On a drone's rotor, two blades spread by themselves when it spins and fold back by hand. Design the piece that carries them on the motor. Datum: the shaft; z from the arm's axis.

- The motor's bell is flat at z 92, with M5 threads at x ±11, y ±22. The screws' heads are 9.5 mm across.
- The shaft's head, 20 mm in diameter and 3 mm high, centres the piece.
- The blades pivot at x ±40. Their roots are 34 mm round (35.2 mm at mid-height, with their draft) and lie between z 104 and 118, on 1 mm washers.
- Each turns on a 12 mm steel bush, clamped by an M6 screw from above.
- A bar joins the bushes' tops; its underside is at z 119.7.
- Each blade swings 94° either way from spread and must stop there. Its shank is 33 mm wide at the pivot, and 34 mm wide 18 mm farther out.
- At 3,000 rpm each blade pulls with 5.6 kN; the bar takes half. The blade's lift also bends its root upward with 18 N m.
- Thrust 380 N, torque 22 N m.
- 1,200 a year.

The blades' pull dominates. Half of it, 2.8 kN, reaches each pivot here. The lift's 18 N m, held between the bush's seats in hub and bar, 19 mm apart, adds 0.95 kN. So the bush is let 2.5 mm into the top face: 3,750 / (12 x 2.5) = 125 MPa of bearing pressure. That calls for 7075-T6, milled from a block in two set-ups and anodised with the seats masked. Below each seat an M6 thread clamps the bush but carries none of the pull.

Between the pivots runs a bar 34 mm wide, up to z 103. The shaft's head sits in the foot of a 20 mm bore through its middle. The metal beside that bore, 14 x 10 mm, sees 3,750 / 140 = 27 MPa of tension. The seats pull 3.75 mm above its mid-height, which adds 3,750 x 3.75 / 233 = 60 MPa of bending. Together that is 87 MPa, where 7075-T6 yields at about 500 MPa.

The bar sits on a 58 mm flange that takes the four M5 screws. At 34 mm wide it clears their heads by 0.25 mm.

Two posts rise beside the centre to z 119.6, just under the top bar. The blades' shanks meet them at the ends of their swing.

The model, in build123d:

```python
"""Hub."""

from typing import NamedTuple
from build123d import *

SHAFT_HEAD_D = 20
BELL_TOP = 92
BELL_BOSS_Z = 84
HUB_D, HUB_SCREW, HUB_EAR_TOP, HUB_POST = 58, (11, 22), 103, (13, 21.8, 17)
PIVOT_X = 40
ROOT_D = 34
ROOT_T = 14
WASHER_T = 1
PIVOT_D = 12
PIVOT_SEAT = (2.5, 2)
WAVE_GAP = 0.7  # fitted height of the wave washers that brake the blades
HUB_BAR_Z = HUB_EAR_TOP + ROOT_T + 2 * WASHER_T + WAVE_GAP
PITCH = {3: 0.5, 4: 0.7, 5: 0.8, 6: 1, 12: 1.5}
CLEARANCE = {3: 3.4, 4: 4.5, 5: 5.5, 6: 6.6}
UP, DOWN, CUT = (0, 0, 1), (0, 0, -1), Mode.SUBTRACT
SIDES = (1, -1)


def plane(axis, at=0):
    """The sketch plane square to an axis: X has (y, z), Y has (x, z), Z has (x, y)."""
    return {"X": Plane.YZ.offset(at), "Y": Plane.XZ.offset(-at), "Z": Plane.XY.offset(at)}[axis]


def outline(points, on=Plane.XY):
    """A polygon; a third number rounds that corner."""
    clockwise = sum(a[0] * b[1] - a[1] * b[0] for a, b in zip(points, points[1:] + points[:1])) < 0
    with BuildSketch(on) as sketch:
        Polygon(*[p[:2] for p in (points[::-1] if clockwise else points)], align=None)
        for u, v, r in (p for p in points if len(p) > 2 and p[2]):
            fillet(sketch.vertices().sort_by_distance((u, v, 0))[0], r)
    return sketch.sketch


def rectangle(u0, u1, v0, v1, r=0):
    return [(u0, v0, r), (u1, v0, r), (u1, v1, r), (u0, v1, r)]


def slab(shape, axis, start, end, mode=Mode.ADD, draft=0):
    """Extrudes corner points, or a flat sketch, along an axis; with draft it narrows toward the end."""
    sketch = outline(shape) if isinstance(shape, list) else shape
    faces = [face if face.normal_at().Z > 0 else -face for face in sketch.faces()]
    solid = extrude(faces, abs(end - start), dir=UP, taper=draft, mode=Mode.PRIVATE)
    if (end > start) == (axis == "Y"):
        solid = solid.mirror(Plane.XY)
    return add(plane(axis, start) * solid, mode=mode)


def rod(d, axis, start, end, at=(0, 0), mode=Mode.ADD, draft=0):
    with BuildSketch() as circle, Locations(at):
        Circle(d / 2)
    return slab(circle.sketch, axis, start, end, mode, draft)


class Bore(NamedTuple):
    """A drilled hole of diameter d. A tapped one has the size of its screw for the length of its thread."""

    at: tuple
    along: tuple
    d: float
    depth: float
    tap: int = 0
    thread: float = 0
    reamed: bool = False
    pointed: bool = False


def clear(at, along, m, depth):
    return Bore(at, along, CLEARANCE[m], depth)


def tapped(at, along, m, depth, blind=False):
    return Bore(at, along, round(m - PITCH[m], 1), depth + 3 * PITCH[m] * blind, m, depth)


def drill(bores):
    cutters = []
    for b in bores:
        mouth = Plane(Vector(b.at) - Vector(b.along) * 0.5, z_dir=b.along)
        if b.tap:
            cutters.append(Solid.make_cylinder(b.tap / 2, b.thread + 0.5, mouth))
        if b.depth > b.thread:
            cutters.append(Solid.make_cylinder(b.d / 2, b.depth + 0.5, mouth))
        if b.pointed:
            cutters.append(Solid.make_cone(b.d / 2, 0, 0.3 * b.d, mouth.offset(b.depth + 0.5)))
    add(cutters, mode=CUT)


BELL_HUB_TAPS = [tapped((a * HUB_SCREW[0], b * HUB_SCREW[1], BELL_TOP), DOWN, 5, BELL_TOP - BELL_BOSS_Z) for a in SIDES for b in SIDES]
HUB_FLANGE_TOP = BELL_TOP + 4
HUB_SCREW_HOLES = [clear((*b.at[:2], HUB_FLANGE_TOP), DOWN, 5, 4) for b in BELL_HUB_TAPS]
PIVOT_TAPS = [tapped((s * PIVOT_X, 0, HUB_EAR_TOP - PIVOT_SEAT[0]), DOWN, 6, HUB_EAR_TOP - PIVOT_SEAT[0] - BELL_TOP - 1) for s in SIDES]
HUB_BUSH_SEATS = [Bore((s * PIVOT_X, 0, HUB_EAR_TOP), DOWN, PIVOT_D, PIVOT_SEAT[0]) for s in SIDES]  # H7

inner, outer, half = HUB_POST
with BuildPart() as hub:
    rod(HUB_D, "Z", BELL_TOP, HUB_FLANGE_TOP)
    with BuildSketch(plane("Z", BELL_TOP + 1)) as flange:
        Circle(HUB_D / 2)
        SlotCenterToCenter(2 * PIVOT_X, ROOT_D)
        fillet([v for v in flange.vertices() if abs(abs(v.Y) - ROOT_D / 2) < 0.01 and abs(v.X) < HUB_D / 2], 6.5)
    extrude(amount=HUB_FLANGE_TOP - BELL_TOP - 1)
    with BuildSketch(plane("Z", BELL_TOP + 1)):
        SlotCenterToCenter(2 * PIVOT_X, ROOT_D)
    extrude(amount=HUB_EAR_TOP - BELL_TOP - 1)
    for s in SIDES:
        slab(rectangle(s * inner, s * outer, -half, half), "Z", HUB_EAR_TOP, HUB_BAR_Z - 0.1)
    rod(SHAFT_HEAD_D, "Z", BELL_TOP, HUB_EAR_TOP, mode=CUT)
    drill(HUB_SCREW_HOLES + HUB_BUSH_SEATS + PIVOT_TAPS)

result = hub.part
```
